Each forearm tube of the robot needs an end fitting between the tube and its rod end. Distances run from the rod end's pivot. The rod end has a right-hand M16 female thread, 28 mm deep, whose mouth lies at 64 mm. A lock nut of 14.8 mm and a spring washer of 3.5 mm go against it. The carbon tube is 22 mm outside with a 1.5 mm wall and begins at 105 mm; it may not be drilled. Its far end has a left-hand thread, so that turning the whole rod sets its length by a few millimetres once it is on the robot, and a fitter needs some way to turn it. The worst pull or push is 7.5 kN, in a hit on the end stops. Weight counts, since the forearm is accelerated at 3 g. We need 400 a year of this hand.

I turn stud and cup in one piece from 7075, which saves a joint and keeps the moving weight low. The M16 stud is 47 mm long. With the shoulder 89 mm from the pivot it enters the rod end by 22 mm, which leaves 6 mm of thread for setting the length. At 7.5 kN it sees 7500 / 157 = 48 MPa.

The tube is glued into a 22.2 mm bore, 37 mm deep, with 0.1 mm of epoxy all round. The bond area is π × 22 × 37 = 2560 mm², so the worst load is 2.9 MPa in shear. The body is 28 mm across, and its last 4 mm taper to a thin lip, so that stiffness fades out toward the tube.

For turning, a 5 mm cross hole takes a tommy bar. It goes through the solid part, 9.5 mm from the shoulder, and leaves 4 mm to the floor of the bore.

CAD program (CadQuery, mm):

```python
"""Large socket. z = 0 is its shoulder, 89 mm from the rod end's pivot; z runs toward the tube."""

import cadquery as cq

pitch = {3: 0.5, 4: 0.7, 5: 0.8, 6: 1, 8: 1.25, 10: 1.5, 12: 1.75, 14: 2, 16: 2}
bond_gap = 0.2
large_socket = dict(thread=16, stud=47, d=28, length=53, tube=22, depth=37, cross_at=9.5, start=89, wall=1.5)
socket_cone, socket_land, tommy_hole = 4, 0.5, 5


def stud_end(size, z, way):
    """The chamfered tip of a thread at z, from the axis outward; way is +1 at the upper end."""
    tip = 0.7 * pitch[size]
    return [(0, z), (size / 2 - tip, z), (size / 2, z - way * tip)]


def socket_profile(size):
    radius, lip = size["d"] / 2, (size["tube"] + bond_gap) / 2 + socket_land
    return [
        *stud_end(size["thread"], -size["stud"], -1),
        (size["thread"] / 2, 0),
        (radius - 1, 0),
        (radius, 1),
        (radius, size["length"] - socket_cone),
        (lip, size["length"]),
        (0, size["length"]),
    ]


size = large_socket

socket = (
    cq.Workplane("XZ")
    .polyline(socket_profile(size))
    .close()
    .revolve(360, (0, 0, 0), (0, 1, 0))
    .faces(">Z")
    .workplane(origin=(0, 0, size["length"]))
    .hole(size["tube"] + bond_gap, size["depth"])
)
cross_hole = (
    cq.Workplane("YZ", origin=(0, 0, size["cross_at"]))
    .circle(tommy_hole / 2)
    .extrude(size["d"] / 2, both=True)
)

result = socket.cut(cross_hole)
```
